Please design the cover that clamps a soft air ribbon on top of a haptic glove's thimble. Datum: the thimble's flat deck, z up, x toward the fingertip. The deck runs from x = -12 to 8 and is 19.2 mm wide. The silicone ribbon on it is 12 mm wide and 2 mm thick, with a collar 14.4 mm wide from x = 3.5 to 6.5. At x = 8 it turns down over the nose, and its outside reaches x = 13 there; the cover should shield that bend.

Behind the deck the ribbon hangs free and arches upward as the finger straightens. If it snags, the pull must not reach the fingertip. The air channels inside it must stay open. Two pilot holes for 1.6 mm tapping screws, with heads of 3 mm, lie at x = 1.5, y = ±7.9. Indoor use, handled daily. We need 1,000 a year.

The cover has to grip a soft ribbon without closing its channels, so the grip mustn't depend on how hard the screws are turned. Two legs of 3.4 mm stand on the deck round the screws and hold the underside at 1.9 mm. At that height the 2 mm ribbon is squeezed by 0.1 mm. Sintering alone doesn't hold it: the legs come out to about ±0.2 mm, so legs sintered at 1.9 mm would give anything from a squeeze of 0.3 mm, which may choke the channels, to a gap of 0.1 mm, which grips nothing. The legs are therefore drawn 2.2 mm long, down to 0.3 mm below the deck, and their feet are ground after sintering until they stand 1.9 ±0.05 mm below the underside. Even the shortest legs, at 2.0 mm, leave something to grind, and the 2 mm ribbon is then squeezed by 0.05 to 0.15 mm.

The legs leave 12.4 mm between them for the 12 mm ribbon. Their front edges are at x = 3.2, just behind the collar, so a snagged ribbon pulls its collar against them.

The plate is 2.1 mm thick and 19.8 mm wide. Its round front reaches x = 15, past the ribbon's bend. Toward the rear it narrows to 16 mm, and behind x = -15 it turns up, so that the arching ribbon meets a slope instead of an edge. The screw heads sit in seats 1 mm deep, open to the sides.

PA12 sintered from powder suits 1,000 small pieces a year: legs, seats and lip need no tool and no supports.

The part in FreeCAD (millimetres):

```python
"""Nail cover."""

import math

import FreeCAD as App
import Part
from FreeCAD import Vector

MEMBRANE = 0.5
NAIL_SCREW, NAIL_TOP, NAIL_WIDTH, NAIL_NECK = (1.5, 7.9), 4, 20, 16
RIBBON_T = 1.5
GRIND = 0.3  # spare length of the legs; their feet are ground to z = 0 after sintering


def posts(places, d, z0, z1):
    return [Part.makeCylinder(d / 2, z1 - z0, Vector(x, y, z0)) for x, y in places]


def both(x, y):
    return [(x, y), (x, -y)]


def line(a, b):
    return Part.LineSegment(a, b).toShape()


def arc(a, b, c):
    return Part.Arc(a, b, c).toShape()


under, flare, tip = RIBBON_T + MEMBRANE - 0.1, -15, 15

# side profile, running past the tip, which the outline rounds off
profile = [(tip + 1, under), (tip + 1, NAIL_TOP), (flare + 0.5, NAIL_TOP), (flare - 4.5, NAIL_TOP + 2.4), (flare - 5.4, under + 2.6), (flare, under)]
points = [Vector(x, -NAIL_WIDTH / 2, z) for x, z in profile]
part = Part.Face(Part.makePolygon(points + points[:1])).extrude(Vector(0, NAIL_WIDTH, 0))

# outline from above: a slot with a narrower neck towards the flare
r, h = (NAIL_WIDTH - 0.2) / 2, NAIL_NECK / 2
x0, x1 = flare + r, tip - r
neck = x0 - math.sqrt(r**2 - h**2)
a = (math.pi / 2 + math.atan2(h, neck - x0)) / 2
mx, my = x0 + r * math.cos(a), r * math.sin(a)
outline = Part.Wire([
    arc(Vector(x1, -r, 0), Vector(tip, 0, 0), Vector(x1, r, 0)),
    line(Vector(x1, r, 0), Vector(x0, r, 0)),
    arc(Vector(x0, r, 0), Vector(mx, my, 0), Vector(neck, h, 0)),
    line(Vector(neck, h, 0), Vector(-25, h, 0)),
    line(Vector(-25, h, 0), Vector(-25, -h, 0)),
    line(Vector(-25, -h, 0), Vector(neck, -h, 0)),
    arc(Vector(neck, -h, 0), Vector(mx, -my, 0), Vector(x0, -r, 0)),
    line(Vector(x0, -r, 0), Vector(x1, -r, 0)),
])
part = part.common(Part.Face(outline).extrude(Vector(0, 0, 10))).removeSplitter()

rim = [e for e in part.Edges if e.CenterOfMass.z > NAIL_TOP - 0.01 and (abs(e.CenterOfMass.y) > NAIL_NECK / 2 + 0.1 or e.CenterOfMass.x > 0)]
part = part.makeChamfer(0.8, rim)

part = part.fuse(posts(both(*NAIL_SCREW), 3.4, -GRIND, under)).removeSplitter()
part = part.cut(posts(both(*NAIL_SCREW), 1.8, -GRIND, NAIL_TOP))

for x, y in both(*NAIL_SCREW):  # seats of the screw heads, open to the edge
    z, w = NAIL_TOP - 1, 3.4 / 2
    left, right = Vector(x - w, y, z), Vector(x + w, y, z)
    end = arc(left, Vector(x, y - math.copysign(w, y), z), right)
    sides = Part.makePolygon([right, Vector(x + w, y * 1.5, z), Vector(x - w, y * 1.5, z), left])
    seat = Part.Face(Part.Wire([end] + sides.Edges)).extrude(Vector(0, 0, 1))
    part = part.cut(seat)

result = part.removeSplitter()
Part.show(result)
```
